- The fixed inner length of a spraying drone's arm, from the body to the fold joint. Datum: the drone's centre and the arm's axis.
- Body: two plates with inner faces 50 mm apart, with M4 clearance holes at 131 and 190 mm, 28.5 mm to each side.
- The canopy leaves an opening 50 mm wide and 23 mm high above the axis, at about 205 mm.
- Fold joint: a 39.5 mm bore from 347 to 385 mm. A 4 mm rivet enters from the side at 366 mm.
- Two 4.5 mm leads and a 2.5 mm lead enter at the inner end. An 8 mm hose comes up through the lower plate near 157 mm. All run on through the joint.
- Load: 225 N upward at 825 mm.
- Outdoors, spray chemicals.
- 3,600 a year.

A hollow taper with mounting ears, 3,600 times a year, suits a die casting in A380. The outside is a rounded 48 x 44 mm box that fills the canopy's opening, and it narrows to a 40 mm round. The core draws out through the wide inner end, which also lets the leads in.

Walls grow from 1.4 mm at the inner end to 2.2 mm where the moment meets the small section. There the spigot is milled to 39.4 mm, and 225 x 478 mm gives about 54 MPa. The rivet hole sits at the side, on the neutral axis.

Pads cross the top and bottom at both screw rows. They are milled to 50 mm overall and tapped M4, and stay bare for friction. Cheeks under their ears spread the screw load into the thin wall. A 30 x 10 mm slot in the underside admits the hose.

The model, in CadQuery:

```python
"""Arm root. The origin is on the arm's axis at the root's inner end, 124 mm out from the drone's centre; x runs outward and z up."""

import math
import cadquery as cq

SIDES = (1, -1)
PLATE_GAP = 50
ROOT_R0, ROOT_TAPER_R, ROOT_W, ROOT_H, ROOT_CORNER, ROOT_CROWN = 124, 205, 48, 44, 8, 0.6
ROOT_SWELL, ROOT_WALLS = 0.7, (1.4, 1.5, 2.2, 2.6)  # the core's draft; walls at the mouth, the taper's two ends and the tip
ROOT_PAD_RS, ROOT_PAD, ROOT_SCREW_Y, ROOT_STOCK = (131, 190), (8, 67, 6), 28.5, 0.7  # faced and tapped for the plates
ROOT_CHEEKS = ((6.5, 14, 17), (16, 16, 14))  # under each pad's ears: reach inward and outward, and the height of the foot
CHEEK_FOOT_Y, CHEEK_TOP, CHEEK_TIP = 14, 21.3, (7, 1.4, 33, 20.3)  # the tip's width, height, y and z
ROOT_SLOT_R, ROOT_SLOT, SPIGOT_D = 164, (30, 10), 39.4
TUBE_D = 40
SPLIT_R = 401
INNER_L = 54
WEB = 16
LEAD = 0.5
ROOT_RIVET_X = -35
ROOT_RIVET_D = 4


def sin(a):
    return math.sin(math.radians(a))


def cos(a):
    return math.cos(math.radians(a))


def rounded_rect(width, height, radius):
    return cq.Sketch().rect(width, height).vertices().fillet(radius).reset()


ROOT_HOLES = [(r, s * ROOT_SCREW_Y) for r in ROOT_PAD_RS for s in SIDES]


def root_section(x, inset, round_):
    """Section of the root at x: a rectangle with crowned sides and round corners, or the round of the tube."""
    cy, cz = ROOT_W / 2 - ROOT_CORNER - ROOT_CROWN, ROOT_H / 2 - ROOT_CORNER - ROOT_CROWN
    w, h, c, turns = ROOT_W / 2, ROOT_H / 2, ROOT_CORNER, (2 * math.degrees(math.atan(ROOT_CROWN / cz)), 90 - 2 * math.degrees(math.atan(ROOT_CROWN / cy)))
    if round_:
        cy, cz, w, h, c, turns = 0, 0, TUBE_D / 2, TUBE_D / 2, TUBE_D / 2, (30, 55)
    corner = [(cy + (c - inset) * cos(t), cz + (c - inset) * sin(t)) for t in (turns[0], sum(turns) / 2, turns[1])]
    half = [(w - inset, 0), *corner, (0, h - inset), *((-y, z) for y, z in corner[::-1])]
    ring = [cq.Vector(x, s * y, s * z) for s in SIDES for y, z in half]
    return cq.Wire.assembleEdges([cq.Edge.makeThreePointArc(ring[k - 1], ring[k], ring[k + 1]) for k in range(0, len(ring), 2)])


ROOT_STATIONS = [(r - ROOT_R0, r > ROOT_TAPER_R) for r in (ROOT_R0, ROOT_TAPER_R, SPLIT_R - INNER_L, SPLIT_R - WEB)]


def root_body(walls):
    sections = [root_section(x, wall - ROOT_SWELL * (x == 0), round_) for (x, round_), wall in zip(ROOT_STATIONS, walls)]
    return cq.Workplane(obj=cq.Solid.makeLoft(sections, True))


def root_cheeks(x, back, front, foot):
    """Four cheeks round the pad at x; they spread the load of its ears into the thin wall."""
    *tip, tip_y, tip_z = CHEEK_TIP
    foot_at = cq.Location(cq.Vector(x + (front - back) / 2, (foot + CHEEK_TOP) / 2, CHEEK_FOOT_Y))
    tip_at = cq.Location(cq.Vector(x, tip_z, tip_y))
    return (
        cq.Workplane("XZ")
        .placeSketch(
            rounded_rect(back + front, CHEEK_TOP - foot, 0.6).moved(foot_at),
            rounded_rect(*tip, 0.6).moved(tip_at),
        )
        .loft(ruled=True)
        .mirror("XZ", union=True)
        .mirror("XY", union=True)
    )


def root_casting():
    outside, inside = root_body((0, 0, 0, 0)), root_body(ROOT_WALLS)
    wide, long, thick = ROOT_PAD
    pad = rounded_rect(wide + ROOT_STOCK, thick + ROOT_STOCK, 0.7)
    places = [cq.Location(cq.Vector(r - ROOT_R0, s * (PLATE_GAP - thick + ROOT_STOCK) / 2, 0)) for r in ROOT_PAD_RS for s in SIDES]
    pads = (
        cq.Workplane("XZ")
        .placeSketch(*[pad.moved(place) for place in places])
        .extrude(long / 2, taper=0.6)
        .mirror("XZ", union=True)
    )
    root = outside.union(pads)
    for r, sizes in zip(ROOT_PAD_RS, ROOT_CHEEKS):
        root = root.union(root_cheeks(r - ROOT_R0, *sizes))
    return root.cut(inside)


casting, (mouth, _), (tip, _) = root_casting(), *ROOT_STATIONS[2:]
r, out = SPIGOT_D / 2, TUBE_D / 2 + 1
spigot = (
    cq.Workplane("XY")
    .polyline([(mouth, out), (mouth, r), (tip - LEAD, r), (tip, r - LEAD), (tip, out)])
    .close()
    .revolve(360, (0, 0, 0), (1, 0, 0))
)
screws = (
    cq.Workplane("XY", origin=(0, 0, -PLATE_GAP))
    .pushPoints([(r - ROOT_R0, y) for r, y in ROOT_HOLES])
    .circle(2)  # M4
    .extrude(2 * PLATE_GAP)
)
slot = cq.Workplane("XY", origin=(ROOT_SLOT_R - ROOT_R0, 0, 0)).slot2D(*ROOT_SLOT).extrude(-ROOT_H)
rivet = (
    cq.Workplane("XZ", origin=(SPLIT_R + ROOT_RIVET_X - ROOT_R0, 0, 0))
    .circle(ROOT_RIVET_D / 2 + 0.1)
    .extrude(-TUBE_D)
)

result = (
    casting
    .intersect(cq.Workplane("XY").box(4 * tip, 4 * ROOT_W, PLATE_GAP))
    .cut(spigot)
    .cut(screws)
    .cut(slot)
    .cut(rivet)
)
```
